A toy robot's head needs the front half of its hair, a hard shell framing a separate face; 60,000 a year. Heights are from the floor, x and y from the neck axis. The back half meets it at y = 0, with 2.6 mm screws at x = ±44.5, height 367, and a lip 0.8 mm wide and 1 mm high at heights 291 to 304 and 366 to 382. Round ears, 56 mm across, sit on flats at x = ±58, height 336; each passes a 39.4 mm barrel through the wall, screw bosses 23.7 mm above and below, and lamps 22.8 mm fore and aft. A disc tube, the magazine, 43.6 mm across, comes up through the crown. A headband lies on the crown; its screws, in posts 8 mm across that reach down through the hair at x = ±25.2, pull the tube's ears upward, and these must stop at height 386. The face behind stands 56 mm forward, and everything within 40 mm of its middle must show up to a height of 350. Children will touch all edges.

This is a show piece with many neighbours at its rear edge, so I make it as one ABS moulding, 2.2 mm thick at the sides and in the creases, drawn straight forward. Every opening for ears, tube and bosses is then open toward y = 0, and the mould needs no slides. Above about height 359 the hair is narrower than the flats, though, and the ears reach 364: on the hair alone their rims would stand up to 2.4 mm clear at the top. Under each ear a round seat, 56 mm across, is therefore raised out to x = ±58, with the inner face kept 2.2 mm behind it; filled solid, the wall would be up to 4.6 mm thick. I ask the back half's designer for the same seat behind y = 0.

The face opening is about 94 mm wide. The mould's halves shut on each other there, so its edge leans 3.5 degrees; a straight edge would rub and soon flash. The opening's front edge is rounded 0.4 mm for small fingers, along the side locks and over the brow; with the locks alone rounded, it would stay sharp from x = -40 to 31. The opening is one smooth curve, so the rounding meets no corners on its way. The locks stand up to 1.9 mm proud, with creases between them, all within the draw. The inner face is smooth, so the wall under the locks is about 4 mm thick; it would show sinks and take some three times as long to cool as 2.2 mm. Before the mould is made, the inner face must follow the locks, up to 1.9 mm further forward.

Inside are two bosses for the back half's screws, and two ribs whose lower edges lie at height 386. The tube's ears are drawn up against these ribs, so the pull goes into the shell. Steps in the rim, 1.1 mm deep, take the back half's lip with 0.1 mm of play and keep the seam flush.

The model, in build123d, still lacks an inner face that follows the locks:

```python
"""Hair front."""

import math
from bisect import bisect
from functools import cache
from itertools import accumulate
from build123d import *

WALL = 2.0
DRAFT = 1.0  # outer walls
FINE_DRAFT = 0.6  # ribs, bosses and bores
SHUT_OFF = 3.5  # the lean of an opening's edge where the mould's halves shut on each other
PILOT = 2.05
PILOT_DEPTH = 14
BOSS_D = 5.4
WELL_D = 8.0
LIP_FROM = 1.1
LIP_HIGH = 1.0
LIP_PLAY = 0.1


def evenly(rows):
    """Rows that lie evenly about the middle, from (place, half width, one bulge, other bulge, fullness[, parting])."""
    return tuple((s, -half, half, low, high, n, mid[0] if mid else 0) for s, half, low, high, n, *mid in rows)


FACE_ROWS = evenly([(280.4, 31.5, -31.5, 31.5, 2), (283, 32.5, -32.5, 32.5, 2), (286.5, 40, -38.5, 38.5, 2.1), (292, 46, -44.5, 44, 2.2),
                    (301, 52, -50.5, 50, 2.3), (314, 56.5, -54.5, 54, 2.4), (328, 58, -56, 56, 2.4), (342, 57.5, -56.5, 56, 2.4),
                    (356, 55, -54.5, 54, 2.4), (368, 49, -51, 49, 2.3), (378, 40.5, -44.5, 42, 2.3), (385, 28.5, -33, 30, 2.2), (389, 11, -15, 13, 2)])
HAIR_ROWS = evenly([(286.5, 48, -43, 45, 2.2), (288, 51, -46, 48, 2.2), (294, 52.5, -49.5, 51, 2.2), (305, 58, -55.5, 57, 2.3), (320, 61.5, -58.5, 61, 2.4),
                    (338, 62, -59.5, 63, 2.4), (356, 59, -57.5, 61, 2.4), (370, 52, -53.5, 55, 2.3), (381, 42, -46.5, 45, 2.3), (389, 30, -36, 33, 2.2),
                    (393.5, 13, -18, 15, 2)])
HAIR_WALL, LOCK, LOCK_EDGE = 2.2, 1.9, 0.4
FRINGE = ((-47, 270), (-46, 300), (-47, 320), (-46, 340), (-40, 353), (-28, 359), (-13, 362), (-1, 361), (12, 363.5), (23, 370),
          (29.5, 375.2), (32, 373.5), (33, 366), (37, 357), (43, 347), (46.5, 336), (47, 320), (46.5, 300), (48, 270))  # one smooth curve, so that its edge can be rounded all along
FRINGE_HALF, FRINGE_Z, FRINGE_Y = 47, 300, (-41, -53)  # the opening flares about this height; its width and its height are true at these depths
CREASES = (((-13, 361), (-11, 370), (-4, 379), (5, 384)), ((31, 375), (35, 381)), ((41, 373), (46, 362), (50, 346), (52, 326), (52, 305)))
EAR_X = 58
EAR_Z = 336
EAR_R = 28
EAR_HOLE = 19.8
HAIR_SCREWS = ((-44.5, 0, 367), (44.5, 0, 367))
HAIR_LIPS = ((291, 304), (366, 382))
CHANNEL = 19.6
TUBE_WALL = 1.5
TUBE_EAR_Z = 386
BAND_SCREWS = ((-25.2, 0, TUBE_EAR_Z), (25.2, 0, TUBE_EAR_Z))
X, Y, Z = Vector(1, 0, 0), Vector(0, 1, 0), Vector(0, 0, 1)
FORE_AFT = (Z, X, Y)
FAR = 90  # beyond any wall


def tan(degrees):
    return math.tan(math.radians(degrees))


def fade(t):
    """0 up to t = 0, 1 from t = 1, and smooth between."""
    t = min(max(t, 0), 1)
    return t * t * (3 - 2 * t)


def spread(rows, count):
    """So many rows at even steps, on curves that pass through the given ones and never overshoot them."""
    steps = [math.hypot(b[0] - a[0], max(abs(v - u) for u, v in zip(a[1:5], b[1:5]))) for a, b in zip(rows, rows[1:])]
    rates = [[(v - u) / h for u, v in zip(a, b)] for a, b, h in zip(rows, rows[1:], steps)]
    slopes = [rates[0], *([2 * p * q / (p + q) if p * q > 0 else 0 for p, q in zip(a, b)] for a, b in zip(rates, rates[1:])), rates[-1]]
    marks, out = [0, *accumulate(steps)], []
    for i in range(count):
        s = i * marks[-1] / (count - 1)
        k = min(bisect(marks, s) - 1, len(steps) - 1)
        t, h = (s - marks[k]) / steps[k], steps[k]
        out.append([(1 + 2 * t) * (1 - t) ** 2 * a + t * (1 - t) ** 2 * h * p + t * t * (3 - 2 * t) * b + t * t * (t - 1) * h * q
                    for a, b, p, q in zip(rows[k], rows[k + 1], slopes[k], slopes[k + 1])])
    return out


def row_inside(fine, s, inset):
    """The row at s of the surface that lies so far inside the finely spread one."""
    near = [(r, math.sqrt(inset ** 2 - (r[0] - s) ** 2)) for r in fine if abs(r[0] - s) < inset]
    own = min(fine, key=lambda r: abs(r[0] - s))
    return [s, *(max(r[i] + d for r, d in near) if i % 2 else min(r[i] - d for r, d in near) for i in range(1, 5)), *own[5:]]


def half_outline(row, side, axes, lean, tilt, spans, relief, inset, past):
    """Half an outline, on one side of the parting. It leans in by its draft, and its plane by the tilt."""
    s, a0, a1, low, high, n, mid = row
    foot = mid - side * past
    middle, half, rise = (a0 + a1) / 2, (a1 - a0) / 2, abs((high if side > 0 else low) - foot)
    narrow = min(lean * rise, 0.6 * half)
    turns = [k * math.pi / 200 for k in range(201)]
    ups = [math.sin(t) ** (2 / n) if 0 < k < 200 else 0 for k, t in enumerate(turns)]
    fine = [(middle + (half - narrow * u) * math.copysign(abs(math.cos(t)) ** (2 / n), math.cos(t)), rise * u) for t, u in zip(turns, ups)]
    run = [0, *accumulate(math.dist(p, q) for p, q in zip(fine, fine[1:]))]
    points = [fine[0]]
    for k in range(1, spans):
        i = bisect(run, run[-1] * k / spans) - 1
        t = (run[-1] * k / spans - run[i]) / (run[i + 1] - run[i])
        a, h = (p + (q - p) * t for p, q in zip(fine[i], fine[i + 1]))
        points.append((a, h + (relief(a, s, h - past + inset) if relief else 0)))
    along, across, pull = axes
    up = pull * side + along * tilt
    spots = [along * s + across * a + pull * foot + up * h for a, h in (*points, fine[-1])]
    ways = [(across * -narrow + up * (way * rise)).normalized() * (run[-1] / spans) for way in (1, -1)]
    return Wire([Edge.make_spline(spots, ways, parameters=list(range(spans + 1)), scale=False), Edge.make_line(spots[-1], spots[0])])


def skin(rows, side, axes, inset=0.0, count=24, spans=12, relief=None, facets=False, open_foot=False):
    """The half of a sculpted body on one side of its parting, drafted for that pull; with an inset, the room inside it."""
    fine = [[u + (v - u) * k / 60 for u, v in zip(a, b)] for a, b in zip(rows, rows[1:]) for k in range(60)] + [rows[-1]] if facets else spread(rows, 900)
    first, last = rows[0][0] + (0 if open_foot else inset), rows[-1][0] - inset
    if inset:
        margin = 0.9 if facets else 0.3
        places = [r[0] for r in (rows if facets else spread(rows, 3 * count)) if first + margin < r[0] < last - margin]
        rows = [row_inside(fine, s, inset) for s in (first, *places, last)]
    rows = rows if facets else spread(rows, count)
    wires, level = [], max(r[6] for r in rows) - min(r[6] for r in rows) < 1e-6
    past = 1.0 if inset else 0.3 * level  # a room reaches past the parting
    for k, row in enumerate(rows):
        a, b = rows[max(k - 1, 0)], rows[min(k + 1, len(rows) - 1)]
        steep = min(math.hypot(1, max(abs(b[1] - a[1]), abs(b[2] - a[2])) / (b[0] - a[0])), 3)
        tilt = tan(DRAFT) * (1 - 2 * k / (len(rows) - 1)) ** 3
        wires.append(half_outline(row, side, axes, tan(1.5 * DRAFT) * steep, tilt, spans, relief, inset, past))
    half = Solid.make_loft(wires, ruled=facets)
    return half.split(Plane(axes[2] * rows[0][6], z_dir=axes[2] * side)) if level and not inset else half


def seam_strips(rows, axes, span, insets, heights):
    """A strip along the parting on each flank of a skin, between two insets and two heights."""
    along, across, pull = axes
    fine, count = spread(rows, 900), round((span[1] - span[0]) / 4)
    steps = [[row_inside(fine, span[0] + (span[1] - span[0]) * k / count, inset) for inset in insets] for k in range(count + 1)]
    return [Solid.make_loft([Wire.make_polygon([along * r[0] + across * r[flank] + pull * (r[6] + h) for r, h in ((a, heights[0]), (b, heights[0]), (b, heights[1]), (a, heights[1]))])
                             for a, b in steps]) for flank in (1, 2)]


def rebates(rows, axes, *spans):
    """The steps in this half's rim that take the back half's lip."""
    return [strip for a, b in spans for strip in seam_strips(rows, axes, (a - 0.4, b + 0.4), (LIP_FROM - LIP_PLAY, WALL + 0.7), (0.6, -LIP_HIGH - LIP_PLAY))]


def post(at, way, length, d, draft=FINE_DRAFT):
    """A round post or hole from a point along a way; it widens by its draft."""
    plane = Plane(Vector(at), z_dir=way)
    return Solid.make_cone(d / 2, d / 2 + length * tan(draft), length, plane) if draft else Solid.make_cylinder(d / 2, length, plane)


def block(at, way, length, wide, high, draft=FINE_DRAFT):
    """A rib or pocket from the middle of its small end along an axis; it widens by its draft. Its sizes follow in the order x, y, z."""
    across, up = (v for v in (X, Y, Z) if abs(v.dot(way)) < 0.5)
    grow = length * tan(draft)
    plane = Plane(Vector(at), x_dir=across, z_dir=across.cross(way))
    plane = Plane(plane.from_local_coords((-wide / 2, 0, -high / 2)), x_dir=across, z_dir=plane.z_dir)
    return Solid.make_wedge(wide, length, high, -grow, -grow, wide + grow, high + grow, plane)


def box(x0, x1, y0, y1, z0, z1):
    return Solid.make_box(abs(x1 - x0), abs(y1 - y0), abs(z1 - z0), Plane((min(x0, x1), min(y0, y1), min(z0, z1))))


def cored(at, way, depth=PILOT_DEPTH, d=PILOT):
    """A hole from its mouth along a way; it narrows by its draft."""
    return post(at, way, depth, d, -FINE_DRAFT)


def boss(at, way, length=FAR):
    """A screw boss from its end along the screw's way, cored for the thread."""
    return post(at, way, length, BOSS_D) - cored(at, way)


def locks(x, z, depth):
    """The hair stands up in locks with creases between them."""
    def apart(p, q):
        t = min(max(((x - p[0]) * (q[0] - p[0]) + (z - p[1]) * (q[1] - p[1])) / math.dist(p, q) ** 2, 0), 1)
        return math.dist((x, z), (p[0] + t * (q[0] - p[0]), p[1] + t * (q[1] - p[1])))

    return LOCK * fade((depth - 26) / 10) * (1 - math.exp(-(min(apart(p, q) for line in CREASES for p, q in zip(line, line[1:])) / 2.8) ** 2))


def ear_seats(side, inset):
    """Round seats that carry the flats out under the ears' rims, where the hair is narrower; with an inset, the room behind them."""
    rounds = [post((s * 50, 0, EAR_Z), X * s, 20, 2 * (EAR_R - inset), 0) for s in (1, -1)]
    return rounds if inset else [r.split(Plane((0, 0, 0), z_dir=Y * side)) for r in rounds]


@cache
def hair_form(side, inset=0.0):
    """The hair with flat seats for the ears; at the back it runs down into the neck."""
    combed = side < 0 and not inset
    hair = skin(HAIR_ROWS, side, FORE_AFT, inset, *((52, 60, locks) if combed else (30, 16))) + ear_seats(side, inset)
    hair &= block(Y * side * FAR + Z * EAR_Z, Y * -side, FAR + 5, 2 * (EAR_X - inset - FAR * tan(FINE_DRAFT)), 200)
    return hair + skin(FACE_ROWS[:5], side, FORE_AFT, inset, 12) if side > 0 else hair


def fringe_cut():
    """The opening of the hair round the face, widening forward."""
    def outline(y):
        wide, high = (1 + (true - y) * tan(SHUT_OFF) / FRINGE_HALF for true in FRINGE_Y)
        spots = [Vector(x * wide, y, FRINGE_Z + (z - FRINGE_Z) * high) for x, z in FRINGE]
        return Wire([Edge.make_spline(spots), Edge.make_line(spots[-1], spots[0])])

    return Solid.make_loft([outline(5), outline(-80)], ruled=True)


def hair_notches():
    """Half-round openings at the parting for ears and magazine, with notches for the ears' bosses and lamps and the band's posts."""
    root, long, crown = 52, 24, 384
    ears = [post((s * root, 0, EAR_Z), X * s, long, 2 * EAR_HOLE, 0)
            + [block((s * (root + long / 2), k * y, EAR_Z), Y * -k, deep, long, high, SHUT_OFF) for y, deep, high in ((3, 3, 53.4), (25, 10, 4)) for k in (1, -1)] for s in (1, -1)]
    return [*ears, post((0, 0, crown), Z, long, 2 * (CHANNEL + TUBE_WALL + 1), 0)
            + [post((x, y, crown), Z, long, WELL_D + 0.6, 0) + box(x, 0, -4.3, 4.3, crown, crown + long) for x, y, _ in BAND_SCREWS]]


def crown_ribs(side):
    """The band's screws draw the magazine's ears up against these."""
    return [block((x - math.copysign(1.2, x), 0, z + 3.08), Y * side, 30, 1.8, 6) for x, _, z in BAND_SCREWS]


with BuildPart() as room:
    add(hair_form(-1, HAIR_WALL))
    add([*crown_ribs(-1), *(boss(p, -Y) for p in HAIR_SCREWS)], mode=Mode.SUBTRACT)
with BuildPart() as hair:
    add(hair_form(-1))
    add(room.part, mode=Mode.SUBTRACT)
    add(fringe_cut(), mode=Mode.SUBTRACT)
    fillet(hair.edges(Select.NEW).sort_by(Axis.Y)[0], LOCK_EDGE)  # the opening's front edge, along the side locks and over the brow
    add([*hair_notches(), *rebates(HAIR_ROWS, FORE_AFT, *HAIR_LIPS)], mode=Mode.SUBTRACT)

result = hair.part
```
